The stand under a vacuum transfer chamber needs a base member on each side, to spread its load to the levelling feet.

- Datum: the floor, and the chamber's upright axis. The two members run front to back, 300 mm left and right of the axis.
- Legs: two per member, 60 mm square steel tube, centred 300 mm in front of the axis and 300 mm behind it. Their lower ends are 138 mm above the floor.
- Feet: two per member, centred 1010 mm in front and 300 mm behind. Their steel top plates are 100 mm across the member and 60 mm along it, with the upper face 58 mm above the floor.
- Load: about 930 kg in all, an estimate. Two load locks hang 1068 mm in front of the axis, so the centre of mass lies near the front legs. Allow half the total on one front leg.
- Free floor ends 1370 mm in front of the axis.
- Indoors, dry; 50 a year.

With feet only under the legs, the centre of mass would sit almost on the tipping line. The skid therefore carries the front foot out to 1010 mm, nearly under the locks.

It is a straight length of 80 × 80 × 5 mm tube in S235, sawn square, welded to legs and feet, and painted. Fifty a year justify nothing more than a saw cut. The 80 mm height fills the space between foot plates and legs. The flat on top is 65 mm wide, so the 60 mm legs stand fully on it.

The front leg stands 710 mm from one foot and 600 mm from the other. Half the mass is 4.56 kN, which gives 4.56 kN × 0.71 × 0.60 / 1.31 m = 1.48 kN m. Over a section modulus of about 34 cm³ that is 44 MPa, against a yield of 235 MPa. The sag there is about 0.7 mm, which the levelling feet take out.

At 1400 mm long, the skid runs past the foot plates by 20 mm in front and 10 mm behind.

The model, in CadQuery:

```python
"""Stand skid, drawn on end: z runs from its front end, 1060 mm in front of the chamber's axis, to the back, and y points up from the tube's middle, 98 mm above the floor.
SKID_YS gives both ends from the chamber's axis, with the front negative."""

import cadquery as cq

SKID_YS = (-1060, 340)
BEAM_TUBE = (80, 80, 5)


def oblong_bar(w, h, r, length):
    return cq.Workplane("XY").rect(w, h).extrude(length).edges("|Z").fillet(r)


def box_tube(section, length):
    """Hollow section (w along x, h along y, wall) from z = 0 up."""
    w, h, wall = section
    outer = oblong_bar(w, h, 1.5 * wall, length)
    inner = oblong_bar(w - 2 * wall, h - 2 * wall, 0.5 * wall, length)
    return outer.cut(inner)


result = box_tube(BEAM_TUBE, SKID_YS[1] - SKID_YS[0])
```
